This is the body-side half of a reception robot's short arm. Datum: the shoulder axis, where it meets the seam between the arm's halves; x runs to the tip, z away from the body.

- Outer half: egg-shaped rim from x = -78 to 246, up to 86 to each side. Its rim and its screw bosses end at z = 0.2. It is held by 2.9 mm thread-forming screws at (-56, 0), (95, ±42) and (178, 0), driven from the body side.
- Drive: a steel disc, 84 across, its body-side face at z = -1.5, with six 4.5 holes on a radius of 35, the first at 30 degrees.
- A fixed housing, 42 across, reaches in to z = -3.
- A ring magnet, 58 x 45 x 4, centred on the axis with its middle at z = -13.5, must turn with the arm.
- The body's flat pad lies at z = -21.
- Loads: 2.5 N m about the axis; 50 N sideways at the tip, 248 out.

4,000 a year.

The sideways pull decides the inside. 50 N at 248 mm is 12.4 N m; of the six screws on a 35 mm radius, the worst stands 30.3 mm along the arm and sees 12,400 x 30.3 / (3 x 35²) = 102 N, and 111 N with its sixth of the 50 N. A bare boss would put that into a 2.5 mm floor.

So the six bosses, which rise 14 from the floor to the disc, are tied by a ring wall about 1.3 thick, and a gusset runs outward from each. The inner edges of the gussets stand at a radius of 29 and centre the magnet, which is bonded to the floor.

It is an ABS moulding with drafted bosses. At 18 deep it clears the body's pad by 3, and a 45 mm hole clears the housing by 1.5 all round. The four screws for the outer half sit in deep recesses on the body side, with a 2 mm web under each head.

The model, in CadQuery:

```python
"""Flipper inner."""

import math
import cadquery as cq


def sin(degrees):
    return math.sin(math.radians(degrees))


def cos(degrees):
    return math.cos(math.radians(degrees))


def ring_of(radius, count, start=0):
    return [(radius * cos(start + 360 * k / count), radius * sin(start + 360 * k / count)) for k in range(count)]


COVE = 1.5
EGG = [(-78, 0), (-57, 57), (-4, 84), (74, 79), (162, 56), (238, 20), (246, 0)]
FLIPPER_IN = [(0, 1), (-6, 0.975), (-12, 0.9), (-18, 0.72)]
FLIPPER_WALL = 2.5
FLIPPER_Z = 21
BIG = 4.2
SLEEVE_L = 8
STACK_L = 58
LIP_T = 3
HUB_FROM = STACK_L - LIP_T + SLEEVE_L  # where the clutch that grips the disc begins, from the housing's foot
ARM_SEAT = -48  # the housing's foot, along the shoulder axis from the body's pad
HOUSING_D = 42
CLUTCH_T = 3
LINING_T = 1.5
HUB_RING, HUB_BOSSES, HUB_RIB_T, HUB_RIB_END = 35, 6, 1.3, 100  # in the flipper, a ring wall ties the hub's bosses, and a gusset runs from each to the rim
ARM_HUB_SCREWS, FLIPPER_SCREWS = ring_of(HUB_RING, HUB_BOSSES, 30), [(-56, 0), (95, 42), (95, -42), (178, 0)]
RING_MAGNET = (58, 45, 4)


def slab(x0, x1, y0, y1, z0, z1):
    return cq.Workplane("XY").box(x1 - x0, y1 - y0, z1 - z0, centered=False).translate((x0, y0, z0))


def flipper_body(wall=0):
    """The inner half of a flipper, solid: its tip lies along +x and its seam at z = 0."""
    outline = [cq.Vector(x, y, 0) for x, y in EGG + [(x, -y) for x, y in EGG[-2:0:-1]]]
    normals = [(after - before).normalized().cross(cq.Vector(0, 0, 1)) for before, after in zip(outline[-1:] + outline, outline[1:] + outline)]
    outline, squeeze = [point + normal * wall for point, normal in zip(outline, normals)], 1 - wall / abs(FLIPPER_IN[-1][0])
    steps = [0, 1, 2, 3.3, 4.7, 6, 6.6, 7.2, 8.5, 9.9, 11.2, 12.2, 13.2]
    sections = []
    for height, size in FLIPPER_IN:
        points = [point * size + cq.Vector(0, 0, height * squeeze) for point in outline]
        sections.append(cq.Wire.assembleEdges([cq.Edge.makeSpline(points, periodic=True, parameters=steps)]))
    return cq.Workplane(obj=cq.Solid.makeLoft(sections))


def turned(profile):
    """A solid of revolution about z from (radius, z) corners."""
    return cq.Workplane("XZ").polyline(profile).close().revolve(360, (0, 0), (0, 1))


def taper(r, length, start=0, draft=1):
    """A cone of radius r at z = start that widens upward by its draft."""
    return cq.Solid.makeCone(r, r + length * sin(draft), length, cq.Vector(0, 0, start), cq.Vector(0, 0, 1))


def over(points, z, tool):
    """Copies of a tool, turned upside down, at the points and height z."""
    flipped = tool.rotate(cq.Vector(0, 0, 0), cq.Vector(1, 0, 0), 180)
    return cq.Workplane("XY").newObject([flipped.translate(cq.Vector(x, y, z)) for x, y in points])


def radial_ribs(outline, t, turns):
    """Ribs from an outline of radius and height, at degrees round from -y. They are t thick at the top, and drafted."""
    top = max(z for _, z in outline)
    sides = [cq.Wire.makePolygon([cq.Vector(r, side * (t / 2 + (top - z) / 100), z) for r, z in outline], close=True) for side in (1, -1)]
    rib = cq.Solid.makeLoft(sides, True)
    return cq.Workplane("XY").newObject([rib.rotate(cq.Vector(0, 0, 0), cq.Vector(0, 0, 1), turn - 90) for turn in turns])


def flipper_inner_outside():
    return (
        flipper_body()
        .faces("<Z").edges().fillet(COVE + FLIPPER_WALL)
        .union(slab(-120, 290, -125, 125, 0, 30))
        .cut(over(FLIPPER_SCREWS, 0.2, taper(3.2, 20, 2)))
    )


seat, floor, t, magnet = ARM_SEAT + HUB_FROM + CLUTCH_T + LINING_T - FLIPPER_Z, FLIPPER_IN[-1][0] + FLIPPER_WALL, HUB_RIB_T / 2, RING_MAGNET[0] / 2
ring_wall = [(HUB_RING - t - 0.15, floor - 1), (HUB_RING + t + 0.15, floor - 1), (HUB_RING + t, seat - 1), (HUB_RING - t, seat - 1)]
gusset = [(magnet, floor - 1), (HUB_RIB_END, floor - 1), (HUB_RING + 4.5, seat - 1.5), (magnet + 1, seat - 1.5)]  # its inner edge centres the magnet
room = (
    flipper_body(FLIPPER_WALL)
    .faces("<Z").edges().fillet(COVE)
    .union(slab(-130, 300, -135, 135, -0.2, 40))
    .cut(over(FLIPPER_SCREWS, 0.2, taper(5, 20)))
    .cut(turned(ring_wall))
    .cut(radial_ribs(gusset, HUB_RIB_T, range(0, 360, 360 // HUB_BOSSES)))
    .cut(over(ARM_HUB_SCREWS, seat, taper(BIG, 16, draft=0.6)))
    .union(over(ARM_HUB_SCREWS, seat, taper(0.4 * BIG, seat - floor, draft=-0.6)))
)
half = (
    flipper_inner_outside()
    .cut(room)
    .cut(cq.Workplane(obj=taper(HOUSING_D / 2 + 1.5, 6, -19)))
    .cut(over(FLIPPER_SCREWS, 0.2, taper(1.65, 4, -1, draft=-1)))
)

result = half
```
